Design the middle gear of a three-shaft train that feeds discs in a toy launcher. All gears are module 0.5, 20°; the shafts are parallel and 10 mm apart, in one line. Heights in mm from the case's seam.

- Input pinion: 17 teeth, from 1.5 to 6. Below it, on the same shaft, a wheel 12 across fills −1.5 to 1.5.
- Output gear: 30 teeth with a profile shift of −0.3, from −1.8 to 2.6, 15.7 across.
- This gear turns on a fixed 2 mm steel pin, between bosses at −2.2 and 6.0.
- The output needs up to 0.059 N m, at 90 rpm.
- Greased for life; the case is closed.

Yearly need: 100,000, one per toy.

Shafts 10 mm apart call for 40 teeth in each pair. This gear therefore has 23 teeth against the input's 17 and 10 against the output's 30, a reduction of 4.06 in two meshes.

The heights decide the layout. A 23-tooth wheel is 12.5 mm across and would hit both the input wheel and the output gear at their level. It sits above them, from 3.4 to 5.8 mm, 0.8 clear of the output gear. The pinion fills the height below, from −2 to 3.4, and meets the output gear over its whole 4.4 mm.

The pinion's shift of +0.3 suits the output gear's −0.3 and strengthens its roots. Its load is 0.059 / 0.0075 = 7.9 N, about 12 MPa in a tooth with a form factor of 0.3.

One acetal moulding holds both sets of teeth in line and needs no bearing. A 2.1 mm bore and 0.4 mm of end play let it turn freely.

The part in build123d (millimetres):

```python
"""Feed middle gear."""

import math
from build123d import *

def rect(x0, x1, y0, y1, r=0):
    return [(x0, y0, r), (x1, y0, r), (x1, y1, r), (x0, y1, r)]


def polar(r, degrees, about=(0, 0)):
    return about[0] + r * math.cos(math.radians(degrees)), about[1] + r * math.sin(math.radians(degrees))


MODULE = 0.5
BACKLASH = 0.14
PROFILE_SHIFT = {10: 0.3, 30: -0.3}  # by the number of teeth
FEED_TEETH = (17, 23, 10, 30)
GEAR_PIN = 2


def outline(points, inset=0.0, z=0.0, least=0.0):
    """A closed wire through corners (x, y) or (x, y, radius), moved in by inset. least: no corner is sharper than this radius."""
    if sum(a[0] * b[1] - b[0] * a[1] for a, b in zip(points, [*points[1:], points[0]])) < 0:
        points = points[::-1]
    spots = [Vector(p[0], p[1], z) for p in points]
    ways = [(b - a).normalized() for a, b in zip(spots, [*spots[1:], spots[0]])]
    corners = []
    for k, point in enumerate(points):
        a, b = ways[k - 1], ways[k]
        turn = math.atan2(a.cross(b).Z, a.dot(b))
        inward = Vector(-a.Y - b.Y, a.X + b.X).normalized()
        spot = spots[k] + inward * (inset / math.cos(turn / 2))
        radius = max(point[2] - math.copysign(1, turn) * inset, 0.3, least) if len(point) > 2 and point[2] else least
        reach, rise = radius * abs(math.tan(turn / 2)), math.copysign(radius / math.cos(turn / 2) - radius, turn)
        corners.append((spot - a * reach, spot + inward * rise, spot + b * reach))
    edges = []
    for (start, middle, end), following in zip(corners, [*corners[1:], corners[0]]):
        if (end - start).length > 1e-6:
            edges.append(Edge.make_three_point_arc(start, middle, end))
        edges.append(Edge.make_line(end, following[0]))
    return Wire(edges)


def both(points):
    """The whole outline from its half at x > 0."""
    return [*points, *((-p[0], *p[1:]) for p in points[::-1] if p[0])]


def turned(profile, at=(0, 0), w=None):
    """A solid of revolution about Z from corners (r, z) or (r, z, radius). With w, the profile runs from the rim at its base to the axis."""
    face = Face(outline(profile)) if w is None else (Face(outline(both(profile), w)) & Face(outline(rect(0, 200, -1 if w > 0 else 0, 200)))).faces()[0]
    return Solid.revolve(face.rotate(Axis.X, 90), 360, Axis.Z).translate((*at, 0))


def gear(teeth, z0, z1):
    """A spur gear of module MODULE with a tooth on +X, thinned for backlash."""
    pitch, angle, shift = MODULE * teeth / 2, math.radians(20), MODULE * PROFILE_SHIFT.get(teeth, 0)
    base, tip, root = pitch * math.cos(angle), pitch + shift + MODULE * (1 if teeth > 13 else 0.85), pitch + shift - 1.25 * MODULE
    half = lambda r: math.degrees((math.pi * MODULE + 4 * shift * math.tan(angle) - BACKLASH) / (4 * pitch) + math.tan(angle) - angle - math.tan(a := math.acos(min(base / r, 1))) + a)
    foot, edges = max(base, root), []
    for k in range(teeth):
        spot = lambda r, side, step=0: (*polar(r, 360 * (k + step) / teeth + side * half(max(r, foot))), z0)
        flank = lambda side: [spot(r, side) for r in (foot, (foot + tip) / 2, tip)][::-side]
        edges += [Edge.make_line(spot(root, -1), spot(foot, -1))] if foot > root else []
        edges += [Edge.make_three_point_arc(*flank(-1)), Edge.make_line(spot(tip, -1), spot(tip, 1)), Edge.make_three_point_arc(*flank(1))]
        edges += [Edge.make_line(spot(foot, 1), spot(root, 1))] if foot > root else []
        edges.append(Edge.make_line(spot(root, 1), spot(root, -1, 1)))
    return Solid.extrude(Face(Wire(edges)), (0, 0, z1 - z0))


def bore(d, z0, z1, at=(0, 0), lead=0.25):
    """A through hole with a lead-in at each mouth."""
    r = d / 2
    return turned([(0, z0 - 1), (r + lead, z0 - 1), (r + lead, z0), (r, z0 + lead), (r, z1 - lead), (r + lead, z1), (r + lead, z1 + 1), (0, z1 + 1)], at)


def middle_gear(teeth, pinion):
    with BuildPart() as cluster:
        add([gear(teeth, 3.4, 5.8), gear(pinion, -2, 3.4)])
        add(bore(GEAR_PIN + 0.1, -2, 5.8), mode=Mode.SUBTRACT)
    return cluster.part


result = middle_gear(*FEED_TEETH[1:3])
```
